A fuse base needs 120,000 of these a year: the live part that grips one blade of a fuse link and leads 400 A to a cable terminal. Datum: the face toward the fuse (y = 0) and the support's floor (z = 0), in mm; x = 0 is the blade's plane.

- Blade 5.8 to 6.2 thick, 25 high, pushed in toward the floor; 125 to 250 N on each side.
- A spring clip of 3.8 wire presses both sides inward at y = 8.6, z = 37.4 with about 118 N. Its straight back lies across at y = z = 5.2.
- Support: bed 35.2 wide, y = 2.7 to 35.9, with reliefs 2 deep and 8.2 wide at x = ±11.8 from y = 31.9 outward.
- M5 screws from below at y = 11 and 27, 2.5 N m.
- M10 bolt at y = 60, knurl 11 over its crests, clamping with 16 kN; seat for the lug at z = 1.5 to 5.5.
- Runs hot for years. Coining isn't available.

A joint between terminal and grip would heat and age, so the whole path is one strip of hard-rolled copper, 35 × 3: 400 / 105 = 3.8 A/mm². Beside the round hole the two arms are down to about 2 × 11.6 × 3 = 70 mm², so 5.7 A/mm²; over a neck some 20 long that adds less than half a watt. It is blanked, formed in three press strokes and silver-plated.

The upright leg is slit into two arms that end at a round hole. Each arm twists a quarter turn, so the blade meets a jaw 15.5 wide and not a 3 mm edge. The roots stand 7 apart to clear the blade, the jaws lean in to 5.6, and the tips flare at 25 degrees.

The bend's inside radius is 3, and the clip's back nests there. Its ends sit in cones sunk with a drill point, since coining isn't available; about 1.8 of the jaw remains.

Collars 1 high give the M5 threads five turns. Two beads, 1.4 deep, stiffen the tongue where it leaves the support. The bolt's hole is 10.5, so that the 11 mm knurl bites.

CAD program (build123d, mm):

```python
"""Contact."""

from math import cos, radians, sin, tan
from build123d import *

LENGTH, HEIGHT = 226, 87
TERMINAL_PITCH, CONTACT_GAP = 200, 80  # NH2 base, IEC 60269-2
BED_H = 32
T, TONGUE_W, BEND_R = 3, 35, 3
TONGUE_L = (LENGTH - CONTACT_GAP) / 2
BOLT_Y, BOLT_HOLE = (TERMINAL_PITCH - CONTACT_GAP) / 2, 10.5  # M10 stud for a cable lug
SCREW_YS = (11, 27)
COLLAR_D, COLLAR_H, COLLAR_SLOPE = 5.4, 1, 24  # collars give the M5 threads five turns; they slope to leave the form tool
BEAD_X, BEAD_Y, BEAD_L, BEAD_W = 11.8, 50, 34, 6  # two beads stiffen the tongue and flank the bolt's head
BEAD_DEPTH, BEAD_SIDE, BEAD_R = 1.4, 1.4, 1
BEAD_SPREAD = 0.6  # the ridge behind is this much wider all round than its groove, so that the flanks stay 2.5 thick
BEAD_RAMP = 3.5  # the outer end runs out gently, to leave the form tool
BEAD_PLACES = [(-BEAD_X, BEAD_Y), (BEAD_X, BEAD_Y)]
NOTCH_Y, NOTCH_W, NOTCH_DEPTH, NOTCH_R = 20, 6, 2.5, 1.5
SLIT, KEYHOLE_D, KEYHOLE_Z = 2.5, 7.5, 9.5
KEYHOLE_TILT, KEYHOLE_TAPER = 6, 20  # the keyhole widens through the strip, to leave the form tool
JAW_W, JAW_TOP = 15.5, HEIGHT - BED_H
ROOT_Z, ROOT_GAP = 26, 7  # the stiff roots clear the 6 mm blade of an NH2 link
GRIP_Z, JAW_GAP = 38.5, 5.6  # the jaws are drawn as formed; the ring closes them to 4.9 at rest
FLARE, FLARE_Z, FLARE_R, TIP_R, TIP_X = 25, 49.5, 3, 2.5, 7.5
SLANT = 25  # the jaw's root rises toward the terminal at this angle
ARM_ROWS = [  # height, twist, gap between the arms, width, section at the outer edge, where the strip crosses it aslant
    (BEND_R + T, 0, SLIT, (TONGUE_W - SLIT) / 2, T),
    (10, 12, SLIT, 14.5, 4.7),
    (15, 42, SLIT, 12.5, 5.2),
    (21, 75, SLIT, 13, 4),
    (ROOT_Z, 90, ROOT_GAP, JAW_W, T),
]
LEAN_ROWS = [ARM_ROWS[-1], (GRIP_Z, 90, JAW_GAP, JAW_W, T)]
WIRE_D, RING_BACK, RING_CORNER_R, RING_LEG_R, RING_LEG_ANGLE, RING_END = 3.8, 22.5, 8.5, 28, 45, 7.6
RING_LEAN, RING_CHAMFER = 6, 0.6  # each end bears on both flanks of its seat with its chamfer
RING_NEST = BEND_R + T - (BEND_R - WIRE_D / 2) * sin(radians(45))  # the back's middle, in y and z
RING_PLACE = Pos(0, RING_NEST, RING_NEST) * Rot(-RING_LEAN, 0, 0)
SEAT_D, SEAT_ANGLE, SEAT_ROOM = 4, 118, 0.4  # a seat is sunk with a drill's point, not coined, and leaves 1.8 of the jaw
SEAT_H = SEAT_D / 2 / tan(radians(SEAT_ANGLE / 2))
SCREW_D = 5
UP = (Align.CENTER, Align.CENTER, Align.MIN)


def slanted(z):
    """A plane that meets the face toward the fuse (y = 0) at height z, parallel to the jaws' roots."""
    return Plane(Location((0, 0, z), (SLANT, 0, 0)))


def arm_corners(twist, gap, width, edge):
    """An arm's section in its slanted plane: the outer face from the slit outward, then the inner face back."""
    c, s = cos(radians(twist)), sin(radians(twist))
    return [Vector(gap / 2 + a * c + (T - b) * s, (a * s + b * c) / cos(radians(SLANT))) for a, b in ((0, 0), (width, T - edge), (width, T), (0, T))]


def arm_section(z, twist, *sizes):
    a, b, c, d = arm_corners(twist, *sizes)
    # In the twist both edges are trimmed from the front and the side, not square to the strip
    rim, slit = ((b.X, c.Y), (d.X, a.Y)) if 0 < twist < 90 else ((b + c) / 2, (d + a) / 2)
    return slanted(z) * Face(Wire.make_polygon([a, b, rim, c, d, slit]))


def jaw_profile():
    with BuildSketch() as profile:
        with BuildLine():
            flat = Line(((JAW_GAP + T) / 2, 0), ((JAW_GAP + T) / 2, FLARE_Z))
            knee = JernArc(flat @ 1, flat % 1, FLARE_R + T / 2, -FLARE)
            PolarLine(knee @ 1, 2 * (JAW_TOP - FLARE_Z), direction=knee % 1)
        trace(line_width=T)
    return profile.sketch


def ring_seat():
    """The apex of the right-hand seat, just behind the chamfer of the ring's end."""
    path = ring_path()
    way = path % 1
    point = path @ 1 - way * RING_CHAMFER / 2 + Vector(-way.Z, 0, way.X) * (WIRE_D - RING_CHAMFER) / 2
    return (RING_PLACE * Pos(point)).position - (SEAT_ROOM, 0, 0)


def arm():
    """The right-hand arm with its jaw."""
    profile, seat = jaw_profile(), ring_seat()
    with BuildPart() as one:
        extrude(Plane.XZ * profile, JAW_W, dir=(0, 1, 0))
        with BuildSketch(Plane.YZ) as side:
            Polygon((0, GRIP_Z), (JAW_W, GRIP_Z + JAW_W * tan(radians(SLANT))), (JAW_W, JAW_TOP), (0, JAW_TOP), align=None)
            fillet(side.vertices().group_by(Axis.Y)[-1], TIP_R)
        extrude(amount=TIP_X, mode=Mode.INTERSECT)
        for rows in (LEAN_ROWS, ARM_ROWS):
            loft([arm_section(*row) for row in rows], ruled=rows is LEAN_ROWS)
        with Locations(Plane(seat, z_dir=(1, 0, 0))):
            Cone(0, SEAT_D, 2 * SEAT_H, align=UP, mode=Mode.SUBTRACT)
    return one.part


def bead(z, spread):
    """A bead with rounded edges, sunk from the face at height z, on a sliver of what lies above that face."""
    length, width = BEAD_L + 2 * spread, BEAD_W + 2 * spread
    with BuildPart() as trough:
        with BuildSketch(Plane.XY.offset(z)):
            SlotOverall(length, width, rotation=90)
        with BuildSketch(Plane.XY.offset(z - BEAD_DEPTH)):
            with Locations((0, (BEAD_SIDE - BEAD_RAMP) / 2)):
                SlotOverall(length - BEAD_SIDE - BEAD_RAMP, width - 2 * BEAD_SIDE, rotation=90)
        loft(ruled=True)
        rims = trough.edges().filter_by(Plane.XY)
        with Locations((0, 0, z)):
            Box(width + 2 * BEAD_R, length + 2 * BEAD_R, BEAD_R, align=UP)
        fillet([edge for edge in trough.edges() if any((edge @ 0.5 - rim @ 0.5).length < 0.01 for rim in rims)], BEAD_R)
    return trough.part


def collars():
    with BuildPart() as cones:
        with Locations(*[(0, y, T) for y in SCREW_YS]):
            Cone(COLLAR_D / 2 + COLLAR_H / tan(radians(COLLAR_SLOPE)), COLLAR_D / 2, COLLAR_H, align=UP)
    return cones.part


def keyhole():
    """The slit's round end."""
    with BuildPart() as pin:
        with Locations(Location((0, 0, KEYHOLE_Z), (KEYHOLE_TILT - 90, 0, 0))), Locations((0, 0, T)):
            Cone(*[KEYHOLE_D / 2 + y * tan(radians(KEYHOLE_TAPER)) for y in (-T / 2, 2.5 * T)], 3 * T)
    return pin.part


def ring_path():
    """Half of the ring's centre line, from the middle of its back to its end."""
    with BuildLine(Plane.XZ) as path:
        back = Line((0, 0), (RING_BACK / 2, 0))
        corner = JernArc(back @ 1, back % 1, RING_CORNER_R, 90)
        leg = JernArc(corner @ 1, corner % 1, RING_LEG_R, RING_LEG_ANGLE)
        PolarLine(leg @ 1, RING_END, direction=leg % 1)
    return path.wire()


right, ridge, groove, bosses, hole = arm(), bead(0, BEAD_SPREAD), bead(T, 0), collars(), keyhole()
with BuildPart() as contact:
    with BuildSketch(Plane.YZ):
        with BuildLine():
            FilletPolyline((TONGUE_L, T / 2), (T / 2, T / 2), (T / 2, 2 * (BEND_R + T)), radius=BEND_R + T / 2)
        trace(line_width=T)
    extrude(amount=TONGUE_W / 2, both=True)
    with Locations(slanted(ARM_ROWS[0][0])):
        Box(TONGUE_W, TONGUE_W, TONGUE_W, align=UP, mode=Mode.SUBTRACT)
    add([right, right.mirror(Plane.YZ), bosses])
    add(hole, mode=Mode.SUBTRACT)
    with Locations(*BEAD_PLACES):
        add(ridge)
        add(groove, mode=Mode.SUBTRACT)
    with BuildSketch():
        with Locations((0, BOLT_Y)):
            Circle(BOLT_HOLE / 2)
        with Locations(*[(0, y) for y in SCREW_YS]):
            Circle(SCREW_D / 2)
    extrude(amount=T + COLLAR_H, mode=Mode.SUBTRACT)
    with BuildSketch(Location((TONGUE_W / 2, NOTCH_Y, T / 2), (SLANT, 0, 0))):  # the notch is trimmed at the tool's slant
        RectangleRounded(2 * NOTCH_DEPTH, NOTCH_W, NOTCH_R)
    extrude(amount=2 * T, both=True, mode=Mode.SUBTRACT)

result = contact.part
```
